Each servo has two fixed gear pins whose upper ends need support in the aluminium cover; one bush does this for each, so 6,000 a year.

Datum: the bush's lower face, z up. The gear under it is hardened steel, turns at up to 1,460 rpm and may rise 0.1 mm to rub on this face, so the face sets the gear's float. The cover's underside is at z 0.4, where a land at least 5.4 mm wide surrounds a blind hole of 3.5 mm that ends at z 3.1. The bush has to stay in that hole.

The pin is 1.97 mm with a 0.3 mm chamfer, and its tip is at z 2.7. It doesn't turn. The cover is lowered over both pins at once, unseen. Worst side load from a pin: 180 N. Greased.

A gear face of hard steel rubs here, and it would wear into bare aluminium. Brass C360 runs well against it in grease and turns quickly from bar.

The shank is 3.52 mm, a press fit in the 3.5 mm hole, and 2 mm long, so it stops 0.7 mm short of the blind end. A flange 4.7 mm across and 0.4 mm thick seats on the cover. It fixes the height of the thrust face without shims and stays within the 5.4 mm land.

The bore is made 2 mm, 0.03 mm over the pin. Once the shank is pressed in, it closes by about 0.01 mm, which leaves the pin some 0.02 mm of clearance. Its mouth opens by 0.3 mm all round, because two pins have to find their bushes unseen. That leaves 2.1 mm of bearing length: 180 N / (2 x 2.1 mm²) = 43 MPa, modest for brass on a pin that stands still.

The model, in CadQuery:

```python
"""Pin bush. Its flange is the thrust face for the gear below; z = 0 is that face."""

import cadquery as cq

LEAD_IN = 0.3
PIN_BORE = 2
BUSH_SEAT = 3.5
BUSH_GRIP = 0.02
BUSH_L = 2
BUSH_FLANGE_D = 4.7
BUSH_FLANGE_T = 0.4

shank, top = (BUSH_SEAT + BUSH_GRIP) / 2, BUSH_FLANGE_T + BUSH_L
bush = (
    cq.Workplane("XZ")
    .polyline([(PIN_BORE / 2 + LEAD_IN, 0), (BUSH_FLANGE_D / 2, 0), (BUSH_FLANGE_D / 2, BUSH_FLANGE_T), (shank, BUSH_FLANGE_T),
               (shank, top - LEAD_IN), (shank - LEAD_IN, top), (PIN_BORE / 2, top), (PIN_BORE / 2, LEAD_IN)])
    .close()
    .revolve(360, (0, 0, 0), (0, 1, 0))
)

result = bush
```
